- Pumps molten zinc at up to 430 °C out of a sleeve.
- Datum: its lower face when raised. It travels 70 mm down, at up to 700 mm/s.
- Sleeve: 36 mm bore, from 75 mm below the datum to 55 mm above. Its 12 mm inlet holes are centred 8 mm below the datum and must stay covered at the end of the stroke.
- It carries two split rings, 36 mm outside, 4 mm high and 1.6 mm thick.
- At 242 mm it butts against the driving rod. A split coupling grips both: its bore is 32.5 mm for the first 14 mm below that joint, then 20.5 mm for 15 mm.
- It is pushed with 22.6 kN and pulled back with 16.2 kN.
- One per machine, 100 a year.

Hot zinc attacks plain steel, so the plunger is H13, turned, hardened, nitrided and ground.

Its head is 35.9 mm in diameter, 0.1 mm under the sleeve's bore, and the rings do the sealing. At the end of the stroke the inlet's upper edge is 68 mm above the plunger's face. The head is therefore 70 mm long; one under 68 mm would let metal in behind it. Above the head the stem narrows to 32 mm and runs free of the sleeve.

The ring grooves start 12 and 28 mm from the face. They are 0.05 mm higher than the rings and leave 0.6 mm behind them, so the rings can spring.

For the coupling the upper end has a knob 14 mm high above a 20 mm neck. The neck is the weakest section: 22.6 kN over 314 mm² is 72 MPa in the push, and the pull gives 52 MPa.

The model, in FreeCAD:

```python
"""Plunger."""

import math

import FreeCAD as App
import Part
from FreeCAD import Vector

RUN = 0.06
ROD_D = 32
PLUNGER_D = 36
PLUNGER_Z = -90
RING_Z = (12, 28)
RING_H = 4
COUPLING_Z = (152, 297)


def turned(profile):
    """A profile of (radius, z) revolved about the z axis."""
    points = [Vector(x, 0, z) for x, z in profile]
    face = Part.Face(Part.makePolygon(points + points[:1]))
    return face.revolve(Vector(0, 0, 0), Vector(0, 0, 1), 360)


def groove(shape, outer, root, span, corner):
    """Round the z axis."""
    inside, outside = root / 2, outer / 2 + 2
    low, high = span
    mid = corner * (1 - math.sqrt(0.5))
    a = Vector(outside, 0, low)
    b = Vector(inside + corner, 0, low)
    c = Vector(inside, 0, low + corner)
    d = Vector(inside, 0, high - corner)
    e = Vector(inside + corner, 0, high)
    f = Vector(outside, 0, high)
    wire = Part.Wire([
        Part.LineSegment(a, b).toShape(),
        Part.Arc(b, Vector(inside + mid, 0, low + mid), c).toShape(),
        Part.LineSegment(c, d).toShape(),
        Part.Arc(d, Vector(inside + mid, 0, high - mid), e).toShape(),
        Part.LineSegment(e, f).toShape(),
        Part.LineSegment(f, a).toShape(),
    ])
    ring = Part.Face(wire).revolve(Vector(0, 0, 0), Vector(0, 0, 1), 360)
    return shape.cut(ring)


def coupling_neck(shape, end, way=-1):
    """The knob at a rod's end, which the coupling closes on."""
    return groove(shape, ROD_D, 20, sorted((end + way * 30, end + way * 14)), 0.5)


length, r, rod = COUPLING_Z[0] - PLUNGER_Z, (PLUNGER_D - 0.1) / 2, (ROD_D - RUN) / 2
part = turned([(0, 0), (r - 1.5, 0), (r, 3), (r, 70), (rod, 74), (rod, length - 1), (rod - 1, length), (0, length)])
for z in RING_Z:
    part = groove(part, PLUNGER_D, 31.6, (z, z + RING_H + 0.05), 0.5)
part = coupling_neck(part, length)

result = part
Part.show(result)
```
